In a stator of twelve separately wound teeth, this liner keeps one side of a coil from the iron and from the next coil, which belongs to another phase. With radii from the motor's axis, the tooth's flank lies 3.5 mm off its centre line from 24.8 to 38.5, ending in a shoe whose edge runs 1.7 mm further and a yoke that reaches to the slot's middle at 15°; the iron is 76 long, and a plastic cap at each end continues the flank for 3.2 mm before it rounds over. The slot must be open while the coil is wound and covered afterwards, the link is 680 V, 3 mm to earth is wanted over the surface, the winding may reach 145 °C, and 240,000 are used a year.

Space in the slot is copper lost, so the insulation has to be thin: aramid paper of 0.2 mm, which stands 220 °C. It is laser-cut flat and folded hot along three lines.

The section follows shoe, flank and yoke, then returns along the slot's middle as a flap. The flap stands open for the winder and is folded shut over the coil. With its neighbour's flap it puts two layers between phases.

The main part is 82 mm long, so it laps each cap by 3 mm and gives the surface distance to earth. At the shoe the lip is 2.9 mm wide and passes the iron's edge by 1.2 mm. The flap is longer, 94 mm, to stand between the coil heads as well, where two phases also face each other. The folds have a 0.3 mm inner radius.

The part in CadQuery (millimetres):

```python
"""Slot liner. Wraps one side of a coil. Its flap stands open for the winder and is then folded over the coil, as the barrier to the next phase; it is drawn and made shut"""

import math
import cadquery as cq

IRON_L = 76
TEETH = 12
STATOR_BORE = 45.4
TOOTH_W, YOKE_X, SHOE_X, SHOE_ANGLE, SHOE_T = 7, 38.5, 24.8, 11, 1.2
LINER_T, LINER_R, LINER_LIP = 0.2, 0.3, 2.9     # the lip passes the shoe's tip
FLAP_R, FLAP_GAP, FLAP_RISE = 23.7, 0.04, 9     # the flap that covers the coil: its inner edge, its gap to the slot's middle, and how far it stands between the heads
CAP_RISE = 3


def polar(radius, angle):
    return radius * math.cos(math.radians(angle)), radius * math.sin(math.radians(angle))


def tan(angle):
    return math.tan(math.radians(angle))


SLOT_ANGLE = 180 / TEETH
SHOE_TIP = polar(STATOR_BORE / 2 + SHOE_T, SHOE_ANGLE)


def liner_corners():
    """The liner's outer face: the lip's edge, both ends of the tooth's flank, the yoke's end, and the flap's edge."""
    root = cq.Vector(SHOE_X, TOOTH_W / 2)
    edge = cq.Vector(*polar(FLAP_R, SLOT_ANGLE)) + cq.Vector(*polar(FLAP_GAP, SLOT_ANGLE - 90))
    return [root + (cq.Vector(*SHOE_TIP) - root).normalized() * LINER_LIP, root, cq.Vector(YOKE_X, TOOTH_W / 2),
            cq.Vector(YOKE_X, edge.y + (YOKE_X - edge.x) * tan(SLOT_ANGLE)), edge]


def inset(corners, distance):
    """The corners of an open line, moved to its left."""
    sides = [(b - a).normalized() for a, b in zip(corners, corners[1:])]
    normals = [cq.Vector(-side.y, side.x) for side in sides]
    return [p + (n + m) * (distance / (1 + n.dot(m)))
            for p, n, m in zip(corners, normals[:1] + normals, normals + normals[-1:])]


def fillet_corners(body, corners, radius):
    """Rounds the upright edges that stand at the corners."""
    edges = [body.edges("|Z").edges(cq.selectors.NearestToPointSelector(p.toTuple())).val() for p in corners]
    return body.newObject(edges).fillet(radius)


FLAP_W = 14     # of the flap, what stands between the heads

outer = liner_corners()
inner = inset(outer, LINER_T)

liner = cq.Workplane("XY").polyline(outer + inner[::-1]).close().extrude(IRON_L / 2 + CAP_RISE, both=True)
liner = fillet_corners(liner, inner[1:-1], LINER_R)
liner = fillet_corners(liner, outer[1:-1], LINER_R + LINER_T)

flap = (
    cq.Workplane(cq.Plane(outer[-1], cq.Vector(*polar(1, SLOT_ANGLE)), cq.Vector(0, 0, 1)))
    .center(0, -LINER_T)
    .box(FLAP_W, LINER_T, IRON_L + 2 * FLAP_RISE, centered=(False, False, True))
)

result = liner.union(flap)
```
